- Joins a drone's motor to the end of its arm and houses the speed controller. 200 a year.
- Datum: motor axis meets arm axis; x outward, z up.
- The arm is a 20 mm tube ending at x = -54, where a plug's rim adds 1.5 mm. A 3 x 26 mm pin crosses it horizontally at x = -75 and must set the motor upright.
- A separate upper shell clamps the tube from above, with M3 screws at x = -91 and -58, y = ±13.5.
- A leg clamp's face stands at x = -104.
- The motor's plate, 100 x 64 x 2 mm, lies at z = 3, with M3 screws at (±40, ±11).
- Controller: 54 x 26 x 8 mm; its flat underside needs air. Wires arrive through the tube.
- One pod in four carries a lamp beyond its outer end; the lamp's 1.8 mm lead leaves through that end at z = -5.
- Thrust 39 N upward, torque 1 N m. Rain falls in through the motor.

The pod has to be tub, clamp half and motor mount at once, which suits PA12 sintered from powder, open side up. Walls and floor are 2 mm, and the tub reaches 15 mm below the arm's axis, with a 7 mm radius round its bottom edge.

The lower half of the clamp runs to x = -103 and grips 49 mm of tube. It stops 0.3 mm below the axis, so that the screws squeeze the tube before the halves meet. A groove for the pin's ends sets the angle.

Thrust enters at the plate's screws. Solid ribs beside the two inner bosses lead it into the sleeve. All eight screws go into metal inserts in 4 mm seats.

The controller lies over a 44 x 18 mm window in the floor for cooling. Two slots and two holes around it drain the rain on all four sides.

CAD program (CadQuery, mm):

```python
"""Pod."""

import cadquery as cq

MOTOR_R = 450
INSERT_D, INSERT_BOSS, INSERT_DEEP = 4, 7.5, 7.5  # seat of an M3 x 6 heat-set insert
LEAD_IN = 0.4
ARM_D = 20
ARM_TO = 396
PLUG_RIM = 1.5
PIN_LONG = 26
PIN_SEAT = 3.1
POD_PIN_X = -75
CLAMP_GAP = 0.3
POD_PLAN = [(50, 17), (13, 32), (-13, 32), (-50, 19)]
POD_TOP, POD_BOTTOM, POD_EDGE, POD_WALL, POD_CORNERS = 3, -15, 7, 2, (10, 40, 40, 10)
SLEEVE = [(-103, 17, 13.5, -12.5), (-50, 18, 17.5, -14)]  # x, half width, top, bottom
SLEEVE_BEVEL = 6
SLEEVE_SCREW_X = (-91, -58)
SLEEVE_SCREW_Y = 13.5
LID_SCREWS = (40, 11)
ESC_X = -4
ESC_WINDOW = (44, 18)
DRAIN, DRAIN_Y, DRAIN_X = (22, 5), 19, (-36, 31)
LAMP_LEAD_Z = -5


def corners(x, y):
    return [(x, y), (-x, y), (-x, -y), (x, -y)]


def block(xs, ys, zs):
    """A box between two values on each axis."""
    middle = tuple(sum(ends) / 2 for ends in (xs, ys, zs))
    return cq.Workplane("XY", origin=middle).box(*(abs(b - a) for a, b in (xs, ys, zs)))


def outline(points, radii):
    """A polygon with rounded corners: one radius for each."""
    points = [cq.Vector(*point) for point in points]
    wire = cq.Wire.makePolygon(points, close=True)
    for point, radius in zip(points, radii):
        corner = min(wire.Vertices(), key=lambda v: (v.Center() - point).Length)
        wire = wire.fillet2D(radius, [corner])
    return wire


SLEEVE_BOLTS = [(x, s * SLEEVE_SCREW_Y) for x in SLEEVE_SCREW_X for s in (1, -1)]


def pod_plan(inset):
    points = POD_PLAN + [(x, -y) for x, y in reversed(POD_PLAN)]
    plan = outline([(x, y, POD_TOP) for x, y in points], POD_CORNERS + POD_CORNERS[::-1])
    return plan.offset2D(-inset)[0] if inset else plan


def sleeve():
    """The bevelled sleeve round the tube's end, whole."""
    sections = []
    for x, half, top, bottom in SLEEVE:
        side = [(half - SLEEVE_BEVEL, bottom), (half, bottom + SLEEVE_BEVEL - 1), (half, top - SLEEVE_BEVEL), (half - SLEEVE_BEVEL - 2, top)]
        points = side + [(-y, z) for y, z in reversed(side)]
        sections.append(outline([(x, y, z) for y, z in points], [5] * len(points)))
    return cq.Workplane(obj=cq.Solid.makeLoft(sections, True))


def tube_seat():
    mouth, pin = SLEEVE[0][0], PIN_LONG / 2 + 0.5
    end = ARM_TO + PLUG_RIM - MOTOR_R
    # the pin's ends lie between the halves, and set the motor upright
    pin_seat = cq.Workplane("XZ", origin=(POD_PIN_X, 0, 0)).circle(PIN_SEAT / 2).extrude(pin, both=True)
    return (
        cq.Workplane("XY")
        .polyline([(mouth, 0), (mouth, ARM_D / 2 + LEAD_IN), (mouth + LEAD_IN, ARM_D / 2), (end, ARM_D / 2), (end, 0)])
        .close()
        .revolve(360, (0, 0, 0), (1, 0, 0))
        .union(pin_seat)
    )


floor, (mouth, *_), (root, *_) = POD_BOTTOM + POD_WALL, *SLEEVE

tub = (
    cq.Workplane("XY")
    .add(pod_plan(0))
    .toPending()
    .extrude(POD_BOTTOM - POD_TOP)
    .faces("<Z")
    .edges()
    .fillet(POD_EDGE)
)

room = (
    cq.Workplane("XY")
    .add(pod_plan(POD_WALL))
    .toPending()
    .extrude(floor - POD_TOP)
    .faces("<Z")
    .edges()
    .fillet(POD_EDGE - POD_WALL)
)
for side in (1, -1):  # solid ribs lead the thrust from the inner bosses into the sleeve
    room = room.cut(
        block((root, -LID_SCREWS[0]), (side * (LID_SCREWS[1] - INSERT_BOSS / 2 + 0.5), side * POD_PLAN[1][1]), (POD_BOTTOM, POD_TOP))
    )

pod = (
    sleeve()
    .cut(block((mouth - 1, root + 1), (-SLEEVE[1][1] - 1, SLEEVE[1][1] + 1), (-CLAMP_GAP, SLEEVE[1][2] + 1)))
    .union(block((root - 1, root + POD_EDGE), (-9, 9), (SLEEVE[1][3] + 0.5, POD_BOTTOM + POD_EDGE)))
    .union(tub)
    .cut(room)
)

bosses = (
    cq.Workplane("XY", origin=(0, 0, floor - 0.2))
    .pushPoints(corners(*LID_SCREWS))
    .circle(INSERT_BOSS / 2)
    .extrude(POD_TOP - floor + 0.2)
)
lid_inserts = (
    cq.Workplane("XY", origin=(0, 0, POD_TOP))
    .pushPoints(corners(*LID_SCREWS))
    .circle(INSERT_D / 2)
    .extrude(-INSERT_DEEP)
)
sleeve_inserts = cq.Workplane("XY").pushPoints(SLEEVE_BOLTS).circle(INSERT_D / 2).extrude(-INSERT_DEEP)
pod = pod.union(bosses).cut(lid_inserts).cut(sleeve_inserts).cut(tube_seat())

# the wires' way in
wire_way = (
    cq.Workplane("XY", origin=(root - 3, 0, -3))
    .box(POD_WALL + 7, 13, 8, centered=(False, True, True))
    .edges("|X")
    .fillet(2)
)

# the controller's heat spreader lies over this window
window = (
    cq.Workplane("XY", origin=(ESC_X, 0, POD_BOTTOM))
    .box(*ESC_WINDOW, POD_WALL, centered=(True, True, False))
    .edges("|Z")
    .fillet(3)
)

# rain that comes through the motor drains on all four sides of it
side_drains = (
    cq.Workplane("XY", origin=(0, 0, POD_BOTTOM))
    .pushPoints([(0, DRAIN_Y), (0, -DRAIN_Y)])
    .slot2D(*DRAIN)
    .extrude(POD_WALL)
)
end_drains = (
    cq.Workplane("XY", origin=(0, 0, POD_BOTTOM))
    .pushPoints([(x, 0) for x in DRAIN_X])
    .circle(DRAIN[1] / 2)
    .extrude(POD_WALL)
)

# vent and lamp lead
vent = (
    cq.Workplane("YZ", origin=(LID_SCREWS[0], 0, LAMP_LEAD_Z))
    .circle(4 / 2)
    .extrude(POD_PLAN[0][0] + 1 - LID_SCREWS[0])
)

result = pod.cut(wire_way).cut(window).cut(side_drains).cut(end_drains).cut(vent)
```
